A small DC motor drives a cleaning roller through gears. This is the gear on the motor's shaft. Heights are from the motor's mounting face.

- Shaft: 2.3 mm, knurled, ending at 9.4 mm.
- Mating gear: PA6, 52 teeth, module 0.6, 20° pressure angle, teeth 0.88 mm thick on the pitch circle, face from 6.6 to 9.6 mm high, axis 19.5 mm from the shaft.
- Ratio: 4 to 1.
- The gear case leaves room from 1.8 to 11 mm.
- Torque: 10 mN m continuous, 41 mN m before the motor is cut off on a jam. Speed 8,400 rpm.
- It must sit at the right height without a gauge, and never come off.
- Closed case, no oil bath.
- We need 300,000 a year.

Ratio and centre distance leave 13 teeth of module 0.6. The material is free: acetal runs well dry and is unlike the PA6 it meets, which keeps wear low at 3.4 m/s. The part is injection moulded.

The jam torque puts 41 / 3.9 = 10.5 N on a tooth. Over the mating 3 mm face, with a form factor of 0.26, that is 22 MPa; in normal running it is under 6.

The pinion is 4.2 mm wide. Its bore is 2.22 mm, a press fit of 0.08 mm, and 3.6 mm deep. There it steps down to 1.5 mm, and the step meets the shaft's end. That sets the pinion from 5.8 to 10 mm high, so it overlaps the mating face on both sides and needs no gauge. The small hole lets air out as it is pressed on. A 0.5 mm chamfer leads the shaft in.

The teeth are 0.06 mm thinner than nominal, like the mating gear's, which gives 0.12 mm of backlash.

The part in FreeCAD (millimetres):

```python
"""Brush pinion. z = 0 is its end toward the motor, 5.8 mm above the motor's mounting face."""

import math
import FreeCAD as App
import Part
from FreeCAD import Vector


def polar(r, angle):
    return Vector(r * math.cos(math.radians(angle)), r * math.sin(math.radians(angle)), 0)


def slope(angle):
    return math.tan(math.radians(angle))


MODULE, BACKLASH, PRESS = 0.6, 0.12, 0.08
PINION = 13
PINION_W, PINION_STOP = 4.2, 0.6  # a pinion is pressed on until the step in its bore meets the shaft's end
MOTORS = {"wheel": (24.4, 30.8, 2, 13.4, 6.4, 17), "side": (24.4, 18.3, 2, 5.6, 6.4, 17), "brush": (27.7, 37.8, 2.3, 9.4, 10, 16)}  # can, length, shaft, its length, boss, screw pitch


def lead_in(d, depth):
    """Cutter that chamfers the mouth of an upright hole at z = 0."""
    return Part.makeCone(d / 2 + depth, d / 2 - 0.1, depth + 0.1)


def teeth(count, module=MODULE, shift=0):
    """Involute teeth, 20 degrees, with one tooth on +x."""
    pitch = module * count / 2
    base, tip, root = pitch * math.cos(math.radians(20)), pitch + (1 + shift) * module, pitch - (1.25 - shift) * module

    def involute(r):
        a = math.acos(min(1, base / r))
        return math.degrees(math.tan(a) - a)

    def half(r):
        return math.degrees(((math.pi + 4 * shift * slope(20)) * module - BACKLASH) / (4 * pitch)) + involute(pitch) - involute(r)

    start = max(base, root)
    flank = (start, (start + tip) / 2, tip)
    foot, step, edges = half(start) * (0.9 if root < base else 1), 360 / count, []
    for at in (k * step for k in range(count)):
        if root < base:
            edges.append(Part.makeLine(polar(root, at - foot), polar(base, at - half(base))))
        edges.append(Part.Arc(*[polar(r, at - half(r)) for r in flank]).toShape())
        edges.append(Part.makeLine(polar(tip, at - half(tip)), polar(tip, at + half(tip))))
        edges.append(Part.Arc(*[polar(r, at + half(r)) for r in reversed(flank)]).toShape())
        if root < base:
            edges.append(Part.makeLine(polar(base, at + half(base)), polar(root, at + foot)))
        edges.append(Part.makeLine(polar(root, at + foot), polar(root, at + step - foot)))
    return Part.Face(Part.Wire(edges))


shaft = MOTORS["brush"][2]

part = teeth(PINION).extrude(Vector(0, 0, PINION_W))
part = part.cut(Part.makeCylinder((shaft - PRESS) / 2, PINION_W - PINION_STOP))
part = part.cut(Part.makeCylinder((shaft - 0.8) / 2, PINION_W))
part = part.cut(lead_in(shaft - PRESS, 0.5))

result = part
Part.show(result)
```
